- Job: keeps fingers off live 400 V bars in a substation's low-voltage room, while the main breaker and a row of small rail-mounted devices stay usable.
- Datum: middle of the main breaker's front; x to the right, z up.
- Breaker: front 210 × 327 mm, 2 mm behind this part. Its toggle is in the middle; its terminal recesses begin 126 mm above and below.
- Rail devices: a row 310.6 mm long, centred at x 456, z 0. Most noses are 45 mm high and stand through this part; test terminals at the left, 33 mm high, lie just behind it and must be reached.
- Fixing: serrated M5 flange bolts into earthed, painted steel rails at x −314 and 691, z −140 and 225.
- Room: x −339 to 716, z −195 to 280, between other covers.
- Taken off by one person for service.
- 300 a year.

A large flat guard with two windows suits 2 mm DC01 sheet: laser-cut, folded and powder coated. It weighs about 7 kg, so one person can lift it.

It is 1,035 × 465 mm and leaves 5 mm to the covers above and below. Its long top and bottom edges are folded 16 mm forward, which stiffens the span between the bolts and gives a grip; the short ends lie flat on the rails.

The breaker's window is 170 × 150 mm. That gives a hand room at the toggle, yet the cover still overlaps the breaker's front by 20 mm at each side and ends 51 mm short of the terminal recesses.

The second window, 311.6 × 46 mm, clears the row of noses by 0.5 mm all round. At the lower test terminals the gap grows to about 6 mm, still too narrow for a finger. Four 7 mm holes let the M5 bolts float 1 mm each way. The bolts' serrated heads bite through the powder coat and earth the cover, so plain bolts must not replace them.

CAD program (CadQuery, mm):

```python
"""Main cover. With it on, the test terminals are reached through its window. Here x runs to the right, y up and z forward."""

import cadquery as cq

SHEET = 2
CORE_X = 1275
LEAD_X = 19
MAIN_X = CORE_X + LEAD_X
MAIN_Z = 1010
PANEL_X, PANEL_BOLT_X, PANEL_BOLT_IN = (965, 2000), (980, 1985), 50
PANEL_Z = (820, 1285)
FOLD_H = 14
AUX_WINDOW_H = 46
AUX_RAIL = (1750, MAIN_Z)

DIN_DEVICES = {  # width
    "Auxiliary breaker": 71.2, "Control breaker": 71.2, "Lighting breaker": 35.6,
    "Hygrostat": 33, "Rail terminal": 6.2,
}
DIN_DEVICES |= {"Fan breaker": DIN_DEVICES["Lighting breaker"], "Thermostat": DIN_DEVICES["Hygrostat"]}
RAIL_ROW = [*["Rail terminal"] * 5, "Control breaker", "Hygrostat", "Lighting breaker", "Thermostat", "Fan breaker", "Auxiliary breaker"]

left, right = PANEL_X
low, high = PANEL_Z
width, height = right - left, high - low
aux_window_w = sum(DIN_DEVICES[name] for name in RAIL_ROW) + 1
panel_bolts = [(x - left, z - low) for x in PANEL_BOLT_X for z in (low + PANEL_BOLT_IN, high - PANEL_BOLT_IN)]

# A cover with its top and bottom edges folded forward; its origin is the lower left corner of its face.
inside = (
    cq.Workplane("XY", origin=(0, SHEET, 0))
    .box(width, height - 2 * SHEET, FOLD_H, centered=False)
    .edges("|X and <Z")
    .fillet(SHEET)
)

result = (
    cq.Workplane("XY", origin=(0, 0, -SHEET))
    .box(width, height, FOLD_H + SHEET, centered=False)
    .edges("|X and <Z")
    .fillet(2 * SHEET)
    .cut(inside)
    .copyWorkplane(cq.Workplane("XY", origin=(0, 0, -SHEET)))
    .pushPoints(panel_bolts)
    .circle(7 / 2)
    .cutBlind(SHEET)
    .copyWorkplane(cq.Workplane("XY", origin=(0, 0, -SHEET)))
    .pushPoints([(MAIN_X - left, MAIN_Z - low)])
    .rect(170, 150)
    .cutBlind(SHEET)
    .copyWorkplane(cq.Workplane("XY", origin=(0, 0, -SHEET)))
    .pushPoints([(AUX_RAIL[0] - left, AUX_RAIL[1] - low)])
    .rect(aux_window_w, AUX_WINDOW_H)
    .cutBlind(SHEET)
)
```
